Needed: the left-hand support of a drone's tilting camera, which also joins floor to roof and shields the lens. Take y forward from the craft's centre and z up from the ground. Thickness counts outward from the camera's side.

- Floor at z 2.6, roof at z 19.6.
- M2 screws enter 2.5 mm from the roof at y 15.6 and 28.6, and from the floor at y 34.8. All are 2 mm out from the camera's side.
- The camera pivots at y 30.2, z 12.2 on an M2 x 5 screw with a 3.5 mm head, in a thread 3.2 mm deep. Friction holds its angle.
- A second position, for cameras with a shorter lens, lies 2.7 to 4.2 mm further forward.
- The lens sweeps a radius of 11.9 mm about the pivot and must stay behind this part in a level nose-first hit.
- A propeller passes 5.9 mm out.
- Craft weight 55 g; 3,000 a year.

An M2 thread centred 2 mm out reaches to 3 mm, so a plain 2.4 mm plate would break open at each screw. I keep 2.4 mm for the body and raise bosses to 3.6 mm around the three threads, which leaves 0.6 mm outside them. Both thicknesses stay well clear of the propeller.

At the pivot, 2.4 mm lets the M2 x 5 screw take 2.6 mm of thread in the camera. The second position is a slot, for shorter lenses only, since this one could reach 2 mm past the metal there. The 0.6 mm web between it and the pivot hole lies under the screw head.

The front edge is an arc that reaches y 44.3. From the pivot hole the lens gets no further than 42.1, so the metal meets a flat wall first. Windows lighten the plate, and 0.45 mm bevels take the sharpness off the front.

It is milled from 7075-T6, with blind threads 3.1 mm deep.

The part in CadQuery (millimetres):

```python
"""Left cheek. The program's x and y are the brief's y and z; the camera's side lies at z 0 and the thickness runs down to z -3.6."""

import math
import cadquery as cq

PLATE_T = 1.5
BUTTON_H = 1.1
FLOOR_Z = BUTTON_H + PLATE_T  # upper face of the bottom plate
CAGE_H = 17
ROOF_Z = FLOOR_Z + CAGE_H  # lower face of the top plate
M2 = 2
M2_CLEAR = 2.1
TAP_DRILL, THREAD_DEPTH, DRILL_DEPTH = 1.6, 3.1, 3.7  # blind M2 holes
CHEEK_SCREW_X, CHEEK_TOP_YS, CHEEK_FOOT_Y = 9, (15.6, 28.6), 34.8
BAY = 14  # the 14 mm camera standard
CHEEK_T, BOSS_T, CHEEK_BEVEL = 2.4, 3.6, 0.45
BOW = [(36, ROOF_Z), (40.6, 16.6), (44.3, 8.4)]
TOE = (39.9, FLOOR_Z)
CHEEK_BACK = [(*TOE, 0), (31.2, FLOOR_Z, 0), (32, 4.3, 1.2), (31.2, 5.8, 1), (31.2, 8, 1.5), (28, 11.3, 5), (17.2, 13.5, 0.8), (14.3, 16, 1), (13.4, ROOF_Z, 0), (18.3, ROOF_Z, 0),
              (20.2, 14.8, 0.8), (23, 16.5, 1), (24, ROOF_Z, 0)]
CHEEK_WINDOWS = [[(33.2, 17.5, 0.55), (36.8, 17.2, 2), (40.8, 12.6, 0.55), (33.8, 15.3, 0.55)],
                 [(32.6, 8.2, 0.55), (38, 11.4, 1), (41.4, 11, 0.8), (42.2, 8.4, 0.8), (39.3, 4.5, 0.55), (37.3, 7.8, 0.8)]]
CHEEK_BOSSES = [[(39.9, FLOOR_Z), (37, 7.5), (31.2, 7.9), (30, 7), (30, FLOOR_Z)],
                [(31.3, ROOF_Z), (32.3, 16.4), (30.6, 15), (26.4, 15.3), (24.8, ROOF_Z)],
                [(18.1, ROOF_Z), (20, 14.6), (17.2, 13.3), (12, 14), (12, ROOF_Z)]]
CHEEK_FACET = [(26, 11.25), (20.4, 12.8)]  # a bevel on the lower edge that runs out toward the camera
PIVOT_Y, PIVOT_Z = 30.2, 12.2
SLOT_FROM, SLOT_TO = 2.7, 4.2  # a second seat for a camera, ahead of the pivot; the web between them lies under the screw head


def outline(corners):
    """Lines through corners (x, y, radius), each rounded by its radius: an open run, ready to close."""
    points = [cq.Vector(c[0], c[1]) for c in corners]
    path = cq.Workplane("XY")
    for k, (point, corner) in enumerate(zip(points, corners)):
        radius = corner[2] if len(corner) > 2 else 0
        start = point
        if radius:
            back = (points[k - 1] - point).normalized()
            on = (points[(k + 1) % len(points)] - point).normalized()
            half = back.getAngle(on) / 2
            start, end = (point + way * (radius / math.tan(half)) for way in (back, on))
            middle = point + (back + on).normalized() * (radius / math.sin(half) - radius)
        path = path.lineTo(start.x, start.y) if k else path.moveTo(start.x, start.y)
        if radius:
            path = path.threePointArc(middle, end)
    return path


def tapped_hole(y, z, way):
    r, core = M2 / 2, TAP_DRILL / 2
    profile = [(0, 0), (r, 0), (r, THREAD_DEPTH), (core, THREAD_DEPTH), (core, DRILL_DEPTH), (0, DRILL_DEPTH + 0.6 * core)]
    return (
        cq.Workplane("XY", origin=(y, z, CHEEK_HOLE_Z))
        .polyline([(x, way * depth) for x, depth in profile])
        .close()
        .revolve(360, (0, 0, 0), (0, 1, 0))
    )


def cheek_blank(thickness):
    return outline([BOW[-1], *CHEEK_BACK, BOW[0]]).threePointArc(BOW[1], BOW[2]).close().extrude(thickness)


def bevel_section(up):
    """What a 45 degree bevel takes off an edge, as (inward, height) from that edge."""
    reach = BOSS_T - CHEEK_T + 0.1
    return [(-0.2, -up * (CHEEK_BEVEL + 0.2)), (CHEEK_BEVEL + reach, up * reach), (-0.2, up * reach)]


def bevel(start, end, height, up=1, past=1):
    """A bevel along a straight edge, the metal lying to the right of the way from start to end."""
    start, end = cq.Vector(*start, height), cq.Vector(*end, height)
    way = (end - start).normalized()
    plane = cq.Plane(origin=end + way * past, xDir=cq.Vector(way.y, -way.x, 0), normal=way * -1)
    return cq.Workplane(plane).polyline(bevel_section(up)).close().extrude((end - start).Length + 2 * past)


def bow_bevel(height, up):
    bow = cq.Edge.makeThreePointArc(*(cq.Vector(*p) for p in BOW))
    centre, radius, past = bow.arcCenter(), bow.radius(), 9
    first = math.atan2(BOW[-1][1] - centre.y, BOW[-1][0] - centre.x) - math.radians(past)
    plane = cq.Plane(
        origin=(centre.x, centre.y, height),
        xDir=(math.cos(first), math.sin(first), 0),
        normal=(math.sin(first), -math.cos(first), 0),
    )
    return (
        cq.Workplane(plane)
        .polyline([(radius - inward, rise) for inward, rise in bevel_section(up)])
        .close()
        .revolve(math.degrees(bow.Length() / radius) + 2 * past, (0, 0, 0), (0, 1, 0))
    )


def cheek_boss(corners):
    boss = (
        cq.Workplane("XY", origin=(0, 0, CHEEK_T))
        .polyline(corners)
        .close()
        .extrude(BOSS_T - CHEEK_T)
        .intersect(cheek_blank(BOSS_T))
    )
    for start, end in zip(corners, corners[1:3]):
        boss = boss.cut(bevel(*boss_edge(corners, start, end), BOSS_T))
    return boss


def boss_edge(corners, start, end):
    """The edge, run so that its boss lies to the right."""
    return (start, end) if corners[0][1] == ROOF_Z else (end, start)


CHEEK_HOLES = [*((y, ROOF_Z, -1) for y in CHEEK_TOP_YS), (CHEEK_FOOT_Y, FLOOR_Z, 1)]  # mouth and way in
CHEEK_HOLE_Z = CHEEK_SCREW_X - BAY / 2


def make_right_cheek():
    cheek = cheek_blank(CHEEK_T)
    for corners in CHEEK_BOSSES:
        cheek = cheek.union(cheek_boss(corners))
    for corners in CHEEK_WINDOWS:
        cheek = cheek.cut(outline(corners).close().extrude(BOSS_T))
    slot = (
        cq.Workplane("XY")
        .center(PIVOT_Y + (SLOT_FROM + SLOT_TO) / 2, PIVOT_Z)
        .slot2D(SLOT_TO - SLOT_FROM + M2_CLEAR, M2_CLEAR)
        .extrude(BOSS_T)
    )
    pivot = cq.Workplane("XY").center(PIVOT_Y, PIVOT_Z).circle(M2_CLEAR / 2).extrude(BOSS_T)
    cheek = cheek.cut(slot).cut(pivot)
    for height, up in ((CHEEK_T, 1), (0, -1)):
        cheek = cheek.cut(bow_bevel(height, up))
        cheek = cheek.cut(bevel(BOW[-1], TOE, height, up, past=2))
    cheek = cheek.cut(bevel(*CHEEK_FACET, CHEEK_T, past=0))
    for y, z, way in CHEEK_HOLES:
        cheek = cheek.cut(tapped_hole(y, z, way))
    return cheek


result = make_right_cheek().mirror("XY")
```
